A self-adjusting clamp locks its slider by tilting a pack of 18 equal plates on a round rod. We need 900,000 plates a year. Dimensions are from the rod's axis.

- Rod: hardened and ground, 7.96 mm diameter.
- A cam heel pushes the first plate 10.8 mm above the axis, with up to 5.7 kN on the pack. The plates must then bind, even with a film of oil.
- When a flat slider face pushes them squarely, they must slide freely; a light spring returns them.
- Walls on both sides have inner faces 13.6 mm apart. Each has a window from 2.6 mm below the axis to 9.6 mm above it. No plate may turn on the rod or catch in a window.
- Room: 13 mm above the axis, 15 mm below, and 24 mm along the rod for the whole pack.

Grip in oil decides the thickness. A plate t thick, pushed 10.8 mm above the axis, needs friction of t/(2 × 10.8). At 1.25 mm that is 0.058, and 18 plates take 22.5 mm of the rod. With the load shared evenly, each hole edge carries 5,700 × 10.8 / 1.25 / 18 = 2.7 kN, so the plates are hardened spring steel strip.

The hole is 8 mm. Its 0.04 mm of play lets a plate tilt about 2 degrees before it binds. Plates are pierced, blanked and tumbled, and only then is the hole sized, so that its edges stay square and bite.

Each plate is 13.2 mm wide, 0.2 mm from each wall, which keeps it from turning. The sides run straight past both ends of the windows. The top stands 11.8 mm above the axis, just over the heel's contact, with 1 mm corners; the lower corners have 4.5 mm.

The model, in FreeCAD:

```python
"""Lock plate. y is the height above the clamp's underside; the rod's axis is at y = ROD_Z."""

import FreeCAD as App
import Part
from FreeCAD import Vector

STRIP = 2.5
ARM_GAP = 8.2
ARM_HALF = ARM_GAP / 2 + STRIP
ROD_D = 8
ROD_Z = 31.5
PLATE_T = 1.25
PLATE_Z = (23, 43.3)
PLATE_R = 4.5
PLATE_TOP_R = 1


def corner_edges(shape, y):
    return [
        e for e in shape.Edges
        if abs(e.CenterOfMass.y - y) < 1e-4 and abs(e.Length - PLATE_T) < 1e-4
    ]


plate = Part.makeBox(2 * ARM_HALF, PLATE_Z[1] - PLATE_Z[0], PLATE_T, Vector(-ARM_HALF, PLATE_Z[0], 0))
plate = plate.makeFillet(PLATE_R, corner_edges(plate, PLATE_Z[0]))
plate = plate.makeFillet(PLATE_TOP_R, corner_edges(plate, PLATE_Z[1]))

hole = Part.makeCylinder(ROD_D / 2, PLATE_T + 2, Vector(0, ROD_Z, -1))

result = plate.cut(hole)
Part.show(result)
```
